Two clear PVC doors, 10 mm thick and 321 mm high, meet with a 2 mm gap in front of an acid cabinet's coupling room; this part rides on the front of the right door, covers the gap and holds the left door shut, as that one has no catch. Measured from the gap's middle, the right door's catches begin at 13 mm, and the left door's gasket pushes its free edge forward with about 20 N (14 kPa on the 4 mm wide, 634 mm long band along its top and bottom gives 36 N, about half of it at that edge). The right door always opens first, the driver looks through both, acid splashes and rinse water reach them at 5 to 40 °C, and 60 cabinets a year need one each.

I make this a plain strip of clear PVC, routed from 5 mm sheet. It is the same plastic as the doors, so solvent cement joins it to the right one without screws, and the view stays clear.

It is 25 mm wide and sits off centre. On the right door it covers 9 mm, which leaves 3 mm to the catches and gives 9 x 321 = 2890 mm² for the cement. Another 14 mm lap over the left door and hold it. At 321 mm it is as high as the doors and covers the whole gap.

Strength doesn't decide the thickness. If the 20 N act at the strip's outer edge, 16 mm from the right door, the bending stress is 20 x 16 / (321 x 5² / 6) = 0.24 MPa.

CAD program (FreeCAD, mm):

```python
"""Meeting strip. The origin is the middle of its back, 2.5 mm left of the gap's middle as seen from the front; y is up and z points forward."""

import FreeCAD as App
import Part
from FreeCAD import Vector

GAP = 2
DOOR_H = 325
STRIP_W = 25
STRIP_T = 5

strip_h = DOOR_H - 2 * GAP
result = Part.makeBox(STRIP_W, strip_h, STRIP_T, Vector(-STRIP_W / 2, -strip_h / 2, 0))
Part.show(result)
```
